This housing joins the first two joints of a robot arm. Datum: on vertical axis 1 (Z), at the height of axis 2, which runs along Y at x = -86.

It holds two joint units, 70 mm across and 86 mm long. Their mounting faces lie at z = -68 and y = -71, and they reach back toward +Z and +Y. Each face has eight M3 threads on a 62 mm circle, a 3 mm pin on that circle, and a turning 52 mm output that stands out 8 mm. The pins stand at x = 6.05, y = -30.4 on the lower face and at x = -92.05, z = -30.4 on the other. Units go in from behind; wires join their rear ends. Covers close both openings, with ribs for bores of 73 mm (top) and 75 mm (+Y).

The neighbours turn round the outputs in 76 mm pockets: the base from z = -63 to -76, the upper arm from y = -38.5 to -79. Their own zero marks stand beside the seams, on the base's +Y side and the upper arm's -X side.

Axis 2 carries 51 N m at rest; each axis peaks at 120 N m. Indoor use, splashes. We need 400 a year.

Two crossed barrels with a smooth blend, hollow throughout, suit a cored sand casting in A356, heat-treated to T6. Seats, lips, spigots, rims and holes are machined.

- Each unit sits in a 70 mm bore against a 7 mm lip. The lip's 54 mm hole clears the output by 1 mm all round. Eight counterbored M3 screws hold it from outside.
- The pin enters a radial slot, so the bore alone centres the unit and the pin only sets its angle.
- The lips end in 75 mm spigots. They run 0.5 mm clear in the neighbours' pockets and stop 1 mm short of their floors. The spigot wall round the seat is 2.5 mm.
- The two cover openings leave a narrow bridge, which carries the arm's moment. The wall is therefore cast 8 mm thick, of which the bores leave about 6 mm round the units, and a 6 mm pad behind the bridge makes it 14 mm there. I estimate 130 MPa at peak torque, to be checked with strain gauges on the first castings. T6 yields at about 165 MPa; as cast, A356 would yield at about 85 MPa. Over millions of cycles even T6 bears only about 60 MPa either way, so the gauges must also record the working cycle, and the bridge must be thickened if that passes it.
- A dimple beside each seam marks the joint's zero.

The model, in FreeCAD:

```python
"""Shoulder."""

import math

import FreeCAD as App
import Part
from FreeCAD import Vector

SHOULDER_OFFSET = 86
SLIP = 0.02
LEAD_IN = 0.4
CLEARANCE = {3: 3.4}
CAP_HEAD = {3: 5.5}


class LARGE:
    """One size of module. Z runs from the mounting face on the output bearing back to the drive board."""
    d = 70  # outside diameter
    flange = (52, 8)  # output flange: diameter, thickness
    case = (62, 3, 8)  # screws through bearing and ring gear: circle, thread, count
    dowel = 3  # diameter
    race = 17  # crossed-roller bearing: outer ring's width
    lip = flange[1] - 1
    lip_bore = flange[0] + 2


DOWEL_SLOT = 1  # the dowel in a lip or a turned plate is free by so much along the radius, so that the seat or pilot alone centres


class Barrel:
    """The domed barrel of a link that holds a module; lengths count from the centre of its dome."""
    clock = -90  # turns the module's sockets toward the other barrel

    def __init__(self, radius, dome, seam, mount, spigot, crotch, lean, cap, pilot, draft=0):
        self.radius = radius
        self.dome = dome
        self.seam = seam
        self.mount = mount  # the module's mounting face
        self.spigot = spigot  # diameter of what reaches past the seam into the next link
        self.crotch = crotch  # where the blend to the link's other barrel begins
        self.lean = lean
        self.cap = cap  # the cap's edge, seen from the side: (across, along)
        self.pilot = pilot  # the bore under the rim that centres the cap
        self.draft = draft


BARREL_1 = Barrel(41, 31, 62.5, 68, 75, 54, 58, ((50, 3), (12, 3), (-8, 5.5), (-27, 15.5), (-38, 29), (-46, 46)), 73)
BARREL_2 = Barrel(41, 21, 38, 71, 75, 30, 45, ((50, 2), (2, 2), (-18, 4), (-36, 13), (-50, 36)), 75, 1.1)
DOME_FULLNESS = 2.4  # 2 would be an ellipse
SHOULDER_WALL = 8
SHOULDER_PAD = ((-SHOULDER_OFFSET / 2, 18, 24), 6, 40)  # behind the narrow bridge between the shoulder's two caps: place, depth, reach
SEAT_COLLAR, INSERT_ROOM = 9, 0.8  # the seat reaches so far behind the seam; room round a module on its way in
CAP_RIB = (2.6, 1.4, 2.5)
ZERO_MARK = (2, 0.8, 2.5)  # a dimple on each side of seams 1 and 2: diameter, depth, distance from the seam


def polar(radius, angle):
    return radius * math.cos(math.radians(angle)), radius * math.sin(math.radians(angle))


def ring_of(circle, count, first=0.0):
    return [polar(circle / 2, first + 360 * k / count) for k in range(count)]


def turned(corners):
    """A half section (radius, z), revolved about Z."""
    points = [Vector(r, 0, z) for r, z in corners]
    return Part.Face(Part.makePolygon(points + points[:1])).revolve(Vector(0, 0, 0), Vector(0, 0, 1), 360)


def placed(shape, placement):
    return shape.transformed(placement.toMatrix())


RAILS = 48
TURNS = [2 * math.pi * (i / RAILS + 0.5) for i in range(RAILS)]


def barrel_sections(radius, dome, seam, crotch, lean, draft=0.0):
    """Sections of a domed barrel on Z: they fan from its seam to a slanted one that faces -X."""
    def rim(start, way):
        low, high = 0, 200 / way.Length
        for _ in range(26):
            t = (low + high) / 2
            p = start + way * t
            across = math.hypot(p.x, p.y) / (radius + draft * (1 + min(p.z, 0) / seam))
            low, high = (t, high) if across ** DOME_FULLNESS + (max(p.z, 0) / dome) ** DOME_FULLNESS < 1 else (low, t)
        return start + way * t

    sections = []
    for step in range(11):
        angle = math.radians(lean * step / 10)
        foot, slant = Vector(1 - radius, 0, -seam + (seam - crotch) * step / 10), Vector(math.cos(angle), 0, math.sin(angle))
        a, b = rim(foot, slant), rim(foot, slant * -1)
        sections.append([rim((a + b) * 0.5, (a - b) * (0.5 * math.cos(t)) + Vector(0, radius * math.sin(t), 0)) for t in TURNS])
    return sections


def facing(sections, plane, turn=0):
    """A barrel's sections on another plane, running round the other way so that they meet the first barrel's."""
    return [[plane.multVec(section[(turn - i) % RAILS]) for i in range(RAILS)] for section in sections]


def spline_edge(points):
    curve = Part.BSplineCurve()
    curve.interpolate(points)
    return curve.toShape()


def faired(first, second, steps=48):
    """Sections of one smooth body through two runs of sections, with a tangent blend between their last ones."""
    rails = []
    for one, other in zip(zip(*first), zip(*second)):
        a, b = spline_edge(list(one)), spline_edge(list(other[::-1]))
        start, end = one[-1], other[-1]
        span = (end - start).Length
        blend = Part.BezierCurve()
        blend.setPoles([start, start + a.tangentAt(a.LastParameter) * (span / 3),
                        end - b.tangentAt(b.FirstParameter) * (span / 3), end])
        rails.append(Part.Wire([a, blend.toShape(), b]).discretize(Number=steps + 1))
    return [list(section) for section in zip(*rails)]


def unit(v):
    return v * (1 / v.Length)


def inset(sections, wall):
    """The sections of the room behind an even wall; it stands 1 out of both ends."""
    rooms = []
    for before, section, after in zip(sections[:1] + sections, sections, sections[1:] + sections[-1:]):
        centre = sum(section, Vector(0, 0, 0)) * (1 / RAILS)
        if section is before or section is after:
            axis = unit((section[1] - section[0]).cross(section[2] - section[1]))
            outward = axis * math.copysign(1, axis.dot(section[0] * 2 - before[0] - after[0]))
            rooms.append([p + unit(centre - p) * wall + outward for p in section])
            continue
        normals = [unit((section[(i + 1) % RAILS] - section[i - 1]).cross(after[i] - before[i])) for i in range(RAILS)]
        inward = math.copysign(wall, sum(normal.dot(centre - p) for normal, p in zip(normals, section)))
        rooms.append([p + normal * inward for p, normal in zip(section, normals)])
    return rooms


def padded(sections, spot, depth, reach):
    """The sections of a room with a pad on its wall, which stands toward the X axis and runs out smoothly."""
    inward = unit(Vector(0, -spot[1], -spot[2]))
    return [[p + inward * (depth * math.cos(math.pi / 2 * min((p - Vector(*spot)).Length / reach, 1)) ** 2) for p in section] for section in sections]


def clamped_spline(points, first, last):
    """The cubic spline through points at the parameters 0, 1, 2..., with its derivatives at both ends."""
    n = len(points) - 1
    head, tail = points[0] + first * (1 / 3), points[-1] - last * (1 / 3)
    diagonal = [3.5] + [4.0] * (n - 3) + [3.5]
    right = [p * 6 for p in points[1:-1]]
    right[0] = right[0] - head * 1.5
    right[-1] = right[-1] - tail * 1.5
    for k in range(1, n - 1):
        factor = 1 / diagonal[k - 1]
        diagonal[k] -= factor
        right[k] = right[k] - right[k - 1] * factor
    inner = [right[-1] * (1 / diagonal[-1])]
    for k in range(n - 3, -1, -1):
        inner.append((right[k] - inner[-1]) * (1 / diagonal[k]))
    curve = Part.BSplineCurve()
    curve.buildFromPolesMultsKnots([points[0], head] + inner[::-1] + [tail, points[-1]],
                                   [4] + [1] * (n - 1) + [4], [float(k) for k in range(n + 1)], False, 3)
    return curve.toShape()


def lofted(sections):
    def arc(p, i):
        return clamped_spline(p[i:i + third + 1], p[i + 1] * 0.51 - p[i] * 0.02 - p[i - 1] * 0.49,
                              (p[i + third + 1] - p[i + third - 1]) * 0.5)

    third = RAILS // 3
    wires = [Part.Wire([arc(section * 2, i) for i in range(0, RAILS, third)]) for section in sections]
    return Part.makeLoft(wires, True, False, False, 8)


def two_barrels(first, second, turn=0):
    one, other = (barrel_sections(b.radius, b.dome, b.seam, b.crotch, b.lean, b.draft) for b in (first, second))
    return faired(one, facing(other, PLANE[second], turn))


PLANE = {BARREL_1: App.Placement(),
         BARREL_2: App.Placement(Vector(-SHOULDER_OFFSET, 0, 0),
                                 App.Rotation(Vector(-1, 0, 0), Vector(0, 0, 1), Vector(0, 1, 0), "ZXY"))}


def cap_space(edge, plane):
    """All that lies on the cap's side of its edge."""
    points = [Vector(x, -55, z) for x, z in edge]
    curve = Part.BSplineCurve()
    curve.interpolate(Points=points[1:], InitialTangent=Vector(-1, 0, 0), FinalTangent=points[-1] - points[-2])
    sides = Part.makePolygon([points[-1], Vector(points[-1].x, -55, 60), Vector(points[0].x, -55, 60), points[0], points[1]])
    space = Part.Face(Part.Wire([curve.toShape()] + sides.Edges)).extrude(Vector(0, 110, 0))
    return placed(space, plane)


def module_plane(barrel):
    """A module's own plane in its link."""
    return PLANE[barrel] * App.Placement(Vector(0, 0, -barrel.mount), App.Rotation(Vector(0, 0, 1), barrel.clock))


def mount_spots(s):
    return ring_of(s.case[0], s.case[2])


def mount_dowel_angle(s):
    return 90 / s.case[2]


def lip_holes(barrel):
    """Where a link's lip is screwed to its module's bearing."""
    s = LARGE
    thread = s.case[1]
    holes = []
    for x, y in mount_spots(s):
        start = Vector(x, y, -s.lip - 1)
        holes.append(Part.makeCylinder(CLEARANCE[thread] / 2, s.lip + 1.5, start))
        holes.append(Part.makeCylinder((CAP_HEAD[thread] + 0.4) / 2, thread + 0.3 + 1, start))
    return [placed(hole, module_plane(barrel)) for hole in holes]


def lip_slot(barrel):
    """The slot that the module's dowel enters."""
    s = LARGE
    r = (s.dowel + SLIP) / 2
    a, b = ((s.case[0] + side * DOWEL_SLOT) / 2 for side in (-1, 1))
    outline = Part.Wire([
        Part.LineSegment(Vector(a, -r, 0), Vector(b, -r, 0)).toShape(),
        Part.Arc(Vector(b, -r, 0), Vector(b + r, 0, 0), Vector(b, r, 0)).toShape(),
        Part.LineSegment(Vector(b, r, 0), Vector(a, r, 0)).toShape(),
        Part.Arc(Vector(a, r, 0), Vector(a - r, 0, 0), Vector(a, -r, 0)).toShape(),
    ])
    slot = Part.Face(outline).extrude(Vector(0, 0, -s.lip))
    return placed(slot.rotated(Vector(0, 0, 0), Vector(0, 0, 1), mount_dowel_angle(s)), module_plane(barrel))


def seat_end(barrel):
    return max(barrel.mount - barrel.seam + SEAT_COLLAR, LARGE.race + 2)


def nose_section(barrel):
    """The module's seat and the lip that it is screwed to, in the module's coordinates."""
    s, seam, wall = LARGE, barrel.mount - barrel.seam, barrel.radius - 1.5
    back = seat_end(barrel)
    inside = [(wall, back + wall - s.d / 2), (s.d / 2, back), (s.d / 2, 0)]
    spigot = [(barrel.spigot / 2 - LEAD_IN, -s.lip), (barrel.spigot / 2, -s.lip + LEAD_IN), (barrel.spigot / 2, seam)]
    return [(s.lip_bore / 2, 0), (s.lip_bore / 2, -s.lip), *spigot, (wall, seam), *inside]


def module_way(barrel):
    """The room that a module needs on its way into its seat."""
    s, start = LARGE, seat_end(barrel)
    r, end = (s.d + INSERT_ROOM) / 2, barrel.mount + 55
    way = turned([(0, start - 0.5), (s.d / 2 - 0.5, start - 0.5), (r, start + INSERT_ROOM / 2), (r, end), (0, end)])
    return placed(way, module_plane(barrel))


def pilot_floor(barrel):
    return barrel.cap[0][1] - CAP_RIB[2] - 0.5


def pilot_bore(barrel):
    floor = pilot_floor(barrel)
    return placed(Part.makeCylinder(barrel.pilot / 2, barrel.dome + 20 - floor, Vector(0, 0, floor)), PLANE[barrel])


def housing(skin, room, barrels):
    part = skin.cut(room)
    for barrel in barrels:
        part = part.fuse(placed(turned(nose_section(barrel)), module_plane(barrel)))
        part = part.cut(module_way(barrel))
        part = part.cut(cap_space(barrel.cap, PLANE[barrel]))
        part = part.cut(pilot_bore(barrel))
        part = part.cut(lip_holes(barrel))
        part = part.cut(lip_slot(barrel))
    return part


def zero_mark(plane, radius, angle, z):
    r, depth = ZERO_MARK[0] / 2, ZERO_MARK[1]
    dimple = turned([(0, 1), (r, 1), (r, -depth), (0, -depth - 0.36 * r)])
    outward = App.Rotation(Vector(0, 0, 1), Vector(*polar(1, angle), 0))
    return placed(dimple, plane * App.Placement(Vector(*polar(radius, angle), z), outward))


def shoulder_marks():
    return [zero_mark(PLANE[barrel], barrel.radius, angle, ZERO_MARK[2] - barrel.seam) for barrel, angle in ((BARREL_1, 90), (BARREL_2, 0))]


sections = two_barrels(BARREL_1, BARREL_2, RAILS // 4)
skin = lofted(sections)
room = lofted(padded(inset(sections, SHOULDER_WALL), *SHOULDER_PAD))

part = housing(skin, room, (BARREL_1, BARREL_2))
for barrel in (BARREL_1, BARREL_2):  # the seats are bored on through the thick wall
    part = part.cut(placed(Part.makeCylinder(LARGE.d / 2, barrel.mount), module_plane(barrel)))
part = part.cut(shoulder_marks())

result = part.removeSplitter()
Part.show(result)
```
